Please close the open side of a belt case on a small servo cylinder. Twelve are needed for the one machine.

Datum: the case's open face, with the screw pulley's axis as origin and x toward the motor pulley. The case's outline runs from x = -19 to 85 and is 44 mm wide, with 5 mm corners. The motor pulley's axis is at x = 63 and moves 1 mm each way for belt tension. Both pulleys have 25 mm flanges and stand 11.2 mm out of the face. Two M3 threads, 10 mm deep, lie at x = 31.5, y = ±17.75.

Flexing cables pass over the outside, about 20 mm above the face, and may touch it. The part carries no load, but keeps fingers out of the belt. Students take it off to reach the belt, with nothing else coming loose. Indoor use.

The pulleys stand 11.2 mm out of the case, so a flat lid won't do. This is a hood 16 mm high, milled from solid 6061 and anodised; for twelve pieces a mould or die would not pay.

Inside is one slot 27 mm wide and 12 mm deep, rounded at both ends. It leaves 1 mm beside the pulley flanges and 0.8 mm above them, and is 1 mm longer than the pulley spacing so that the belt can be tensioned. The roof is 4 mm thick and the side walls 8.5.

Cables may brush the outside, so its ends are rounded with 12 and 16 mm and its long edges with 8 mm. At the motor end this leaves 1.3 mm of wall at the thinnest, enough for a guard without load.

Two M3 x 16 screws go through the side walls. Their heads sit 8 mm deep, so they grip 8 mm and enter the case by 8. They hold only the hood.

The model, in CadQuery:

```python
"""Small case cover. The case's open face lies at z = 12, the inside of the roof at z = 0, and the outside looks toward -z."""

import cadquery as cq

CLEARANCE = {3: 3.4, 4: 4.5, 5: 5.5, 6: 6.6, 8: 9, 10: 11, 12: 13.5}
HEAD = {3: 5.5, 4: 7, 5: 8.5, 6: 10, 8: 13, 10: 16, 12: 18}  # ISO 4762
BELT_TAKE_UP = 1  # each way: the gearhead slides in an oblong seat, and its screws in slots, to tension the belt


class SMALL:
    """The small servo cylinder and its joints. z runs along the rod from the inside of the hood's roof, x toward the motor."""
    side = 38
    cover, case_room, case_width = 4, 27, 44
    hood, hood_ends, hood_edge, hood_corner = 12, (12, 16), 8, 5  # a rounded hood closes the case: where they meet, and its radii
    cover_screw, hood_grip = 3, 8
    # 3GT belt, 15 wide, on two pulleys; it works at up to 300 N of pull, which is 4,800 N of thrust
    tooth, teeth, belt_teeth = 3, 24, 66
    # 100 W drive: 40 square, pilot 30, holes on 46, shaft 8
    motor = 40


def motor_offset(s):
    return (s.belt_teeth - s.teeth) * s.tooth / 2


def case_end(s):
    """From the screw's axis to the belt case's end beyond the motor."""
    return motor_offset(s) + s.motor / 2 + 2


def case_span(s):
    """The middle of the belt case, and its length."""
    return (case_end(s) - s.side / 2) / 2, case_end(s) + s.side / 2


def cover_holes(s):
    """In the middle of the case's side walls."""
    return [(motor_offset(s) / 2, way * (s.case_width + s.case_room) / 4) for way in (1, -1)]


def head_room(d):
    return HEAD[d] + 0.5


s = SMALL

(middle, length), high = case_span(s), s.cover + s.hood
reach = motor_offset(s) + BELT_TAKE_UP

base = cq.Workplane("XY", origin=(middle, 0, -s.cover))
plan = base.box(length, s.case_width, high, centered=(True, True, False)).edges("|Z").fillet(s.hood_corner)
block = base.box(length, s.case_width, 2 * high, centered=(True, True, False))
ends = (
    block
    .edges("|Y and <Z and <X").fillet(s.hood_ends[0])
    .edges("|Y and <Z and >X").fillet(s.hood_ends[1])
)
sides = block.edges("|X and <Z").fillet(s.hood_edge)

belt_room = (
    cq.Workplane("XY")
    .center(reach / 2, 0)
    .slot2D(reach + s.case_room, s.case_room)
    .extrude(s.hood)
)

result = (
    plan.intersect(ends).intersect(sides)
    .cut(belt_room)
    .copyWorkplane(cq.Workplane(cq.Plane((0, 0, -s.cover), (1, 0, 0), (0, 0, -1))))
    .pushPoints(cover_holes(s))
    .cboreHole(CLEARANCE[s.cover_screw], head_room(s.cover_screw), high - s.hood_grip)
)
```
